- One of two parallel bars that carry torque from a crank in a robot's thigh to an equal crank at the knee.
- 400 a year: two per knee, all alike.
- Datum: centre of the upper pin, 1 mm over the crank's face.
- Pins: 12 mm in diameter, 8.1 mm long, the second one 221.9 mm from the first. A screw flange of 13.6 mm closes each end.
- Bearings, already chosen: flanged PTFE bushes 12 × 14 × 8, whose flange of 20 mm takes up the first 1 mm over the crank's face.
- The twin bar runs alongside in the same plane. At both ends of travel the two centre lines are only about 23 mm apart, 22.8 at the closest.
- A screw post of the thigh's shell stands midway between the two bars, 128 mm from the upper crank's axis. It is up to 10.6 mm thick where they pass it.
- Load: 6.9 kN push or pull at worst, about 1.4 kN at each step.
- Both bars close the same loop, so unequal lengths would make them fight.
- Indoors, with some dust.

Buckling under 6.9 kN decides the material. The bushes leave 7 mm of thickness. A bar 11 wide and 7 thick in steel buckles at π² × 210,000 × 314 / 221.9² = 13 kN; in aluminium it would be 4.5 kN. So the link is milled from quenched and tempered 42CrMo4 flat bar.

The shank carries 6,900 / 77 = 90 MPa. The eyes are 21 mm across around 14 mm seats, which leaves 7 × 7 mm in total beside the bore: 141 MPa. Radii of 10 mm lead from shank to eye.

An eye's radius plus half the twin's shank is 16 mm, so the two pass each other with almost 7 mm to spare. The shell's post is tighter: at the closest, 22.8 − 11 = 11.8 mm is open between the shanks, which leaves 0.6 mm on each side of the post. So the shank gets no wider than 11 mm.

Both eyes are reamed to H7 in one set-up and placed within 0.03 mm, which keeps the twin bars equal within the play of their bushes. Each seat has a 0.3 mm lead-in on the side where the bush is pressed in.

The model, in FreeCAD:

```python
"""Knee link."""

import math

import FreeCAD as App
import Part
from FreeCAD import Vector

HIP_Z = 743
KNEE_DRIVE_Z, KNEE_X, KNEE_Z = 620, -51, 404
LEAD_IN = 0.3


def socket(shape, points, d, mouth, floor):
    """Bores that take a bearing, a bush or a spigot, with a lead-in at the mouth."""
    for point in points:
        base = point + Vector(0, 0, mouth)
        shape = shape.cut(Part.makeCylinder(d / 2, floor - mouth, base))
        shape = shape.cut(Part.makeCone(d / 2 + LEAD_IN, d / 2, LEAD_IN, base))
    return shape


KNEE_PIN_D, KNEE_PIN_LENGTH = 12, 8
KNEE, KNEE_DRIVE = (KNEE_X, KNEE_Z - HIP_Z), (0, KNEE_DRIVE_Z - HIP_Z)
KNEE_LINK = math.dist(KNEE, KNEE_DRIVE)

ends = [Vector(0, 0, 0), Vector(KNEE_LINK, 0, 0)]
eye_radius = (KNEE_PIN_D + 9) / 2
half_width = 11 / 2
neck = math.sqrt(eye_radius**2 - half_width**2)  # from an eye's centre to where the bar meets its rim

a = Vector(neck, half_width, 0)
b = Vector(neck, -half_width, 0)
c = Vector(KNEE_LINK - neck, -half_width, 0)
d = Vector(KNEE_LINK - neck, half_width, 0)
plan = Part.Wire([
    Part.Arc(a, Vector(-eye_radius, 0, 0), b).toShape(),
    Part.LineSegment(b, c).toShape(),
    Part.Arc(c, Vector(KNEE_LINK + eye_radius, 0, 0), d).toShape(),
    Part.LineSegment(d, a).toShape(),
])
link = Part.Face(plan).extrude(Vector(0, 0, KNEE_PIN_LENGTH - 1))

# Rounds the sharp inside corners for the cutter
corners = [e for e in link.Edges if e.BoundBox.ZLength > KNEE_PIN_LENGTH - 1.5]
link = link.makeFillet(10, corners)

link = socket(link, ends, KNEE_PIN_D + 2, 0, KNEE_PIN_LENGTH - 1)

result = link
Part.show(result)
```
